We need the ring that closes the gap between a robot's fixed base and its turning turret, and holds the large shaft seal there. Heights are from the base's deck, on the turning axis.

- Base: spigot 391.7 mm across and 5 high; six M6 threads, 14 deep, on 432 mm, the first at 30°; an 8 mm pin standing 8 high at radius 211 mm and 60°. The body below is 452 mm across.
- Seal: 370 × 410 × 20 mm, on a drum 370 mm across that turns inside from height 8 to 68.
- Turret: its underside turns at height 68. A 6 mm gauge key in its rim at 60°, reaching in to radius 218 mm, must also enter the ring at the zero position.
- A stop lever reaches in to radius 232 mm up to height 45.

Only seal friction loads it. Dust and splashes outside, grease inside. 300 a year.

The ring carries a seal and no joint load, so aluminium A356 is enough. Cut from plate, a 392 mm bore in a 452 mm disc would waste three quarters of the metal. I sand cast it flat and mill it from both sides.

It stands 66 mm high, which leaves 2 mm under the turret. The outside is 452 mm, flush with the base and 6 mm clear of the stop lever, and steps to 450 mm above. The 392 mm bore centres on the spigot. From above, a 410 mm seat 21 mm deep takes the seal just below the top face.

The foot is flat and the bore is 0.3 mm loose on the spigot, so bare metal would let grease creep out between the screws, and splashes in. A thin bead of flange sealant therefore goes round the deck at radius 202 mm, inside the pin and the screws, before the ring is screwed down. Both faces are wiped free of grease first, and the bead is renewed whenever the ring comes off.

Six 6.6 mm holes are sunk 16 mm deep, so no screw head meets the turret. An 8 mm reamed hole, 8.4 mm deep, takes the pin and fixes the angle. A 6 mm slot, 15 mm deep at 60°, takes the gauge key. The bare seats are masked when the ring is painted.

The model, in FreeCAD:

```python
"""Seal ring. Its z is measured from the floor under the base: the deck lies at z = 255."""

import math
import FreeCAD as App
import Part
from FreeCAD import Vector


def ring(d, count, first=0):
    """Places on a bolt circle."""
    turns = [math.radians(first + k * 360 / count) for k in range(count)]
    return [(d / 2 * math.cos(t), d / 2 * math.sin(t)) for t in turns]


def polar(radius, angle):
    return ring(2 * radius, 1, angle)[0]


def dowel_hole(at, face):
    """For half of a dowel that clocks a joint face; its floor keeps the dowel from walking."""
    return Part.makeCylinder(DOWEL_D / 2, DOWEL_LENGTH / 2 + 0.4, Vector(*at, face))


def zero_slot(d, angle, face):
    """In the rim of a link. One key lies in the slots of both links only when the joint stands at its zero."""
    start, end, r = d / 2 - KEY_SLOT_DEPTH, d / 2 + KEY_SLOT_DEPTH, KEY_SLOT_WIDTH / 2
    a, b = Vector(start, -r, face), Vector(end, -r, face)
    c, e = Vector(end, r, face), Vector(start, r, face)
    outline = Part.Wire([
        Part.LineSegment(a, b).toShape(),
        Part.Arc(b, Vector(end + r, 0, face), c).toShape(),
        Part.LineSegment(c, e).toShape(),
        Part.Arc(e, Vector(start - r, 0, face), a).toShape(),
    ])
    slot = Part.Face(outline).extrude(Vector(0, 0, -KEY_SLOT_LENGTH))
    return slot.rotated(Vector(0, 0, 0), Vector(0, 0, 1), angle)


LEAD, BORE_LEAD = 0.5, 0.8  # chamfers on turned edges and on milled seats
LOWER_LEAD = 1.5
CLEAR_6 = 6.6
SINK_6 = 11
SEAL_OUTSIDE = 410
DOWEL_D, DOWEL_LENGTH = 8, 16  # ISO 2338 m6
KEY_SLOT_WIDTH, KEY_SLOT_DEPTH, KEY_SLOT_LENGTH = 6, 5, 15
BODY_D = 452
DECK = 255  # the ring's foot is bedded here on a bead of flange sealant, at radius 202
DECK_LAND_D = 392
BASE_RING_TAPS = ring(432, 6, 30)
J1_ZERO_ANGLE = 60
RING_DOWEL_R = (BODY_D + DECK_LAND_D) / 4
RING_TOP, RING_STEP, RING_SEAL_FLOOR, RING_SCREW_SEAT = 321, 290, 300, 305
RING_UPPER_D = BODY_D - 2

# half section: (radius, level)
bore, seat = DECK_LAND_D / 2, SEAL_OUTSIDE / 2
lower, upper = BODY_D / 2, RING_UPPER_D / 2
section = [
    (bore + BORE_LEAD, DECK),
    (lower - LOWER_LEAD, DECK),
    (lower, DECK + LOWER_LEAD),
    (lower, RING_STEP),
    (upper, RING_STEP),
    (upper, RING_TOP - LEAD),
    (upper - LEAD, RING_TOP),
    (seat + BORE_LEAD, RING_TOP),
    (seat, RING_TOP - BORE_LEAD),
    (seat, RING_SEAL_FLOOR),
    (bore, RING_SEAL_FLOOR),
    (bore, DECK + BORE_LEAD),
]
profile = Part.makePolygon([Vector(r, 0, z) for r, z in section + section[:1]])
seal_ring = Part.Face(profile).revolve(Vector(0, 0, 0), Vector(0, 0, 1), 360)

cutters = []
for at in BASE_RING_TAPS:
    cutters.append(Part.makeCylinder(SINK_6 / 2, RING_TOP - RING_SCREW_SEAT, Vector(*at, RING_SCREW_SEAT)))
    cutters.append(Part.makeCylinder(CLEAR_6 / 2, RING_TOP - DECK, Vector(*at, DECK)))
cutters.append(dowel_hole(polar(RING_DOWEL_R, J1_ZERO_ANGLE), DECK))
cutters.append(zero_slot(RING_UPPER_D, J1_ZERO_ANGLE, RING_TOP))

result = seal_ring.cut(cutters)
Part.show(result)
```
